A robot's track sprocket needs a coupling to its gearmotor, 6,000 a year. Measured outward from the side plate's face, the 4 mm motor shaft ends at 12 mm and has a flat, 3.5 mm across, over its last 8 mm; two screw heads beside it stand 1.65 mm proud, centred 8.5 mm from the axis. The sprocket has a bore for a 7 mm round with two flats 5 mm apart. It must seat at 19 mm, its hub ends at 30 mm, and an M2.5 x 8 screw whose head bears at 32.6 mm holds it on. The coupling passes 0.93 N m both ways and a side pull of 38 N centred at 32 mm. It must set the sprocket's position along the shaft without measuring, and come off with a hex key.

Everything but the flats and the side hole is round, so it is turned from 6061 aluminium bar, 12 mm across, and then milled and tapped. It starts at 3 mm, which clears the motor's screw heads by 1.35 mm.

The 4 mm bore is 9 mm deep with a flat floor. Pushed home, the floor meets the shaft's end at 12 mm, and that puts the shoulder at 19 mm with no gauge. An M3 side screw at 8 mm bears on the middle of the shaft's flat.

The 7 mm stub with its 5 mm flats drives the sprocket. It ends at 29.6 mm, 0.4 mm short of the sprocket hub's end, so the axial screw clamps the sprocket against the shoulder and not itself against the stub. That screw engages 5 mm of thread, twice its diameter, in a hole tapped 8 mm deep.

The model, in build123d:

```python
"""Coupling."""

import math
from build123d import *

PLATE_T = 2.5
M3 = 3
SHAFT_D = 4
SHAFT_L = 14.5
SHAFT_LEAD = 0.3
COUPLING_D, COUPLING_Z, SHOULDER_Z = 12, 3, 19
BORE_L = SHAFT_L - PLATE_T - COUPLING_Z  # its flat floor stops on the shaft's end, which puts the sprocket in line with the track
SIDE_SCREW_Z = 8
STUB_D, STUB_FLATS, STUB_END = 7, 5, 29.6
HUB_SCREW_D = 2.5
HUB_TAP_DRILL = 2.05
HUB_TAP_L = 8
HUB_DRILL_L = 10
EDGE = 0.4


def drill_point(d):
    return d / 2 / math.tan(math.radians(59))


radius, stub, bore, tap = COUPLING_D / 2, STUB_D / 2, SHAFT_D / 2, HUB_SCREW_D / 2
floor = COUPLING_Z + BORE_L
tapped, cored = STUB_END - HUB_TAP_L, STUB_END - HUB_DRILL_L
with BuildPart() as coupling:
    with BuildSketch(Plane.XZ):
        Polygon((0, floor), (bore - SHAFT_LEAD / 2, floor), (bore, floor - SHAFT_LEAD / 2), (bore, COUPLING_Z + EDGE),
                (bore + EDGE, COUPLING_Z), (radius - EDGE, COUPLING_Z), (radius, COUPLING_Z + EDGE), (radius, SHOULDER_Z - EDGE), (radius - EDGE, SHOULDER_Z),
                (stub, SHOULDER_Z), (stub, STUB_END - EDGE), (stub - EDGE, STUB_END), (tap + EDGE / 2, STUB_END), (tap, STUB_END - EDGE / 2), (tap, tapped),
                (HUB_TAP_DRILL / 2, tapped), (HUB_TAP_DRILL / 2, cored), (0, cored - drill_point(HUB_TAP_DRILL)), align=None)
    revolve(axis=Axis.Z)
    with BuildSketch(Plane.XY.offset(SHOULDER_Z)), GridLocations(STUB_FLATS + STUB_D, 0, 2, 1):
        Rectangle(STUB_D, STUB_D)
    extrude(amount=STUB_END - SHOULDER_Z, mode=Mode.SUBTRACT)
    with Locations(Plane((radius, 0, SIDE_SCREW_Z), z_dir=(1, 0, 0))):
        Hole(M3 / 2, radius)

result = coupling.part
```
